- Job: fill the gap under a truck battery's mounting foot, so that the screws clamp the foot without bending it.
- The battery weighs 550 kg and stands on rollers, which hold its foot 30 mm above a steel shelf.
- The foot is 42 mm wide and 230 mm long. Two M12 screws, 180 mm apart, pass down through it into the shelf, 22 mm out from the battery case.
- At one end of the truck a stop stands 20 mm outboard of the screw line.
- Each screw is tightened to about 40 kN.
- At the end with the stop, the part is laid in before the battery. At the other end it must be pushed in by hand from the side once the battery is in place, and pulled out for a battery change.
- 400 a year; dry, indoors.

This is a spacer in pure compression, so a length of flat bar is enough. It is sawn from 35 × 30 mm S235, milled to 29 mm, drilled, tapped and powder-coated.

The bar's 30 mm side is the height of the gap. At that height the block would have no room to slide, and the powder coat adds up to 0.2 mm over the two faces: it couldn't be pushed in by hand, and the battery couldn't roll over the one at the stop. So the block is 29 mm high, milled before coating. The 0.8 mm or so that is left is filled with slotted steel shims round each screw, or the screws would bend the foot. On shims 35 mm square a screw presses with about 44 MPa, which S235 bears easily. The 35 mm width stays under the 42 mm foot and leaves 2.5 mm to the stop. At 216 mm long it lies under nearly the whole foot, which it carries at the shims, and leaves about 11 mm of steel around each screw hole in the narrow direction.

On the shelf the block spreads the load further: two screws at 40 kN press on about 7,270 mm², which is only 11 MPa on average.

The holes are 13.5 mm, plain and 180 mm apart. The threads for the screws are in the shelf, so the block can be moved by hand until the screws drop through. It is symmetrical end to end and top to bottom and can't go in the wrong way.

A plain block would give no grip to pull it out by: its outer face lies 2.5 mm back under the edge of the foot. So an M8 thread runs right through its 35 mm width, midway between the screw holes, and a screw can be turned in from outside as a handle. The thread is plugged while the block is coated.

The model, in build123d:

```python
"""Battery block. Pushed under the battery's foot before that is screwed down. Drawn with its height along y and its length along z."""

import math
from build123d import *

SIDES = (1, -1)
CLEAR = {3: 3.4, 4: 4.5, 5: 5.5, 6: 6.6, 8: 9, 10: 11, 12: 13.5, 16: 17.5}  # ISO 273, medium
BED_H = 30
BLOCK_H = 29  # before the coat; slotted shims round the screws fill the rest of the gap
BLOCK_MID = (BLOCK_H - BED_H) / 2  # y = 0 is the middle of the gap, and the block lies on the shelf
BATTERY_SCREWS = [(s * 552, y) for s in SIDES for y in (-90, 90)]


def corner(before, at, after, radius):
    """The start, middle and end of the arc that rounds a corner."""
    a, b = (before - at).normalized(), (after - at).normalized()
    half = math.radians(a.get_angle(b)) / 2
    return at + a * (radius / math.tan(half)), at + (a + b).normalized() * radius * (1 / math.sin(half) - 1), at + b * (radius / math.tan(half))


def track(points, closed=False):
    """A wire through points (x, y) or (x, y, corner radius)."""
    spots, n = [Vector(*p[:2]) for p in points], len(points)
    bends = [corner(spots[k - 1], spots[k], spots[(k + 1) % n], p[2]) if len(p) > 2 and p[2] and (closed or 0 < k < n - 1) else (spots[k],) for k, p in enumerate(points)]
    edges = []
    for k, bend in enumerate(bends):
        if len(bend) == 3:
            edges.append(Edge.make_three_point_arc(*bend))
        if (closed or k < n - 1) and (bends[(k + 1) % n][0] - bend[-1]).length > 1e-6:
            edges.append(Edge.make_line(bend[-1], bends[(k + 1) % n][0]))
    return Wire(edges)


def outline(points, plane=Plane.XY):
    """The face inside a closed track; it looks along the plane's normal."""
    turn = sum(a[0] * b[1] - b[0] * a[1] for a, b in zip(points, [*points[1:], points[0]]))
    return plane * Face(track(points if turn > 0 else points[::-1], closed=True))


def aim(point, way, across=None):
    """A place whose z points that way."""
    return Plane(point, x_dir=across, z_dir=way).location


def drill(places, d, depth, sink=0, point=True):
    """Holes that enter at the places, against their z; sink is the diameter of a countersink."""
    mouth = [(sink / 2, 0), (d / 2, (d - sink) / 2)] if sink else [(d / 2, 0)]
    bit = Solid.revolve(outline([(0, 0), *mouth, (d / 2, -depth), (0, -depth - 0.3 * d * point)], Plane.XZ), 360, Axis.Z)
    add([place * bit for place in places], mode=Mode.SUBTRACT)


with BuildPart() as part:
    with BuildSketch():
        with Locations((0, BLOCK_MID)):
            Rectangle(35, BLOCK_H)
    extrude(amount=108, both=True)
    drill([aim((0, BED_H / 2, y), (0, 1, 0)) for x, y in BATTERY_SCREWS if x > 0], CLEAR[12], BED_H)
    drill([aim((35 / 2, BLOCK_MID, 0), (1, 0, 0))], 8, 35)  # tapped M8, for a screw to pull the block out by

result = part.part
```
